In a toy's battery box, two neighbouring AA cells lie 14.9 mm apart with opposite poles toward the same end wall, and one piece must join the plus of one to the minus of the other and carry up to 0.7 A. Measured from the box's floor, the cells' axes are 7.25 mm up; the plus pip rests close to the wall, while the minus end stops 3.5 to 4.9 mm from it, depending on the cell's length, and has to be pressed toward the far end with at least 1 N. The wall has a shallow upright slot behind small ribs, open at the top, and behind each pole a window 2.6 mm wide whose upper edge is 6 mm above the floor; 50,000 are needed a year.

A single stamping in nickel-plated spring steel, 0.2 mm thick, can be conductor, spring and fastener at once. The plate is 28.5 mm wide and 14.9 mm high, and slides down into the slot.

At the plus pole a dimple 0.24 mm high gives a defined point of contact. At the minus pole a leaf 7.6 mm wide is folded over from the top edge and hangs down in front of the plate. Folding it gives a long spring in a shallow space. It is bent 18° further out than it sits, for an expected 1.5 N on the shortest cell and 2.3 N on the longest. At the fold that means 2.3 × 13 / 0.051 mm³ = 590 MPa, which hardened strip can bear.

Two narrow tongues are cut free in the plate and bent back by 7°. They spring into the wall's windows and catch under their upper edges, so the contact can't be pulled out with a cell.

CAD program (CadQuery, mm):

```python
"""Rear double contact."""

import math
import cadquery as cq

CELL_PITCH = 14.9
STRIP, BEND_RADIUS, BEND_K, CONTACT_W, CONTACT_H = 0.2, 0.8, 0.5, 13.6, 14.9
DIMPLE_D, DIMPLE_H, DIMPLE_AT = 1.6, 0.24, 7.9
LEAF_W, LEAF_ROOT = 7.6, 17
LEAF = [(90, 0.3), (90, 0.4), (-7, 11.7), (30, 1.5)]  # each bend, and the straight after it, as a cell presses it; the free leaf stands 18 degrees further out
BARB_W = 2.2
BARB_ROOT = 0.7
BARB_GAP = 0.4
BARB = [(-7, 5.1)]


def allowance(angle):
    return math.radians(abs(angle)) * (BEND_RADIUS + BEND_K * STRIP)


def flat_length(bends):
    return sum(allowance(angle) + straight for angle, straight in bends)


def pole_places(poles):
    return [((k - (len(poles) - 1) / 2) * CELL_PITCH, pole) for k, pole in enumerate(poles)]


def barb_window(y):
    x0, x1 = BARB_ROOT - 0.2, BARB_ROOT + flat_length(BARB) + BARB_GAP
    return (
        cq.Workplane("XY", origin=((x0 + x1) / 2, y, 0))
        .rect(x1 - x0, BARB_W + 2 * BARB_GAP)
        .extrude(STRIP)
        .edges("|Z")
        .fillet(0.15)
    )


def strip_side(start, root, bends, offset):
    """Points along one side of a bent strip: start, root, and then the middle and end of each bend and the end of its straight."""
    x, z, heading = root, STRIP / 2, 0.0
    points = [(start, z + offset), (root, z + offset)]
    for angle, straight in bends:
        radius = math.copysign(BEND_RADIUS + STRIP / 2, angle)
        cx, cz = x - radius * math.sin(heading), z + radius * math.cos(heading)
        middle, end = heading + math.radians(angle / 2), heading + math.radians(angle)
        for a in (middle, end):
            points.append((cx + (radius - offset) * math.sin(a), cz - (radius - offset) * math.cos(a)))
        heading = end
        x = cx + radius * math.sin(heading) + straight * math.cos(heading)
        z = cz - radius * math.cos(heading) + straight * math.sin(heading)
        points.append((x - offset * math.sin(heading), z + offset * math.cos(heading)))
    return points


def bent_strip(start, root, bends, y, width):
    """A tongue that runs flat from start to root, and then through its bends."""
    right = strip_side(start, root, bends, -STRIP / 2)
    left = strip_side(start, root, bends, STRIP / 2)
    tongue = cq.Workplane("XZ", origin=(0, y + width / 2, 0)).moveTo(*right[0]).lineTo(*right[1])
    for k in range(2, len(right), 3):
        tongue = tongue.threePointArc(right[k], right[k + 1]).lineTo(*right[k + 2])
    tongue = tongue.lineTo(*left[-1])
    for k in reversed(range(2, len(left), 3)):
        tongue = tongue.lineTo(*left[k + 1]).threePointArc(left[k], left[k - 1])
    return tongue.lineTo(*left[0]).close().extrude(width)


def dimple(y, z):
    cone = cq.Solid.makeCone(DIMPLE_D / 2 + DIMPLE_H, DIMPLE_D / 2, DIMPLE_H, cq.Vector(DIMPLE_AT, y, z))
    return cq.Workplane(obj=cone)


def contact(poles):
    """A plate with a dimple for each plus pole and a folded leaf for each minus pole; x runs upward, and z toward the cells."""
    part = (
        cq.Workplane("XY")
        .box(CONTACT_H, CONTACT_W + (len(poles) - 1) * CELL_PITCH, STRIP, centered=(False, True, False))
        .edges("|Z and <X")
        .fillet(0.8)
        .edges("|Z and >X")
        .fillet(0.1)
    )
    for y, pole in pole_places(poles):
        part = part.cut(barb_window(y))
        part = part.union(bent_strip(BARB_ROOT - 0.4, BARB_ROOT, BARB, y, BARB_W))
        if pole == "-":
            part = part.union(bent_strip(CONTACT_H - 1, LEAF_ROOT, LEAF, y, LEAF_W))
        else:
            part = part.union(dimple(y, STRIP)).cut(dimple(y, 0))
    return part


result = contact("+-")
```
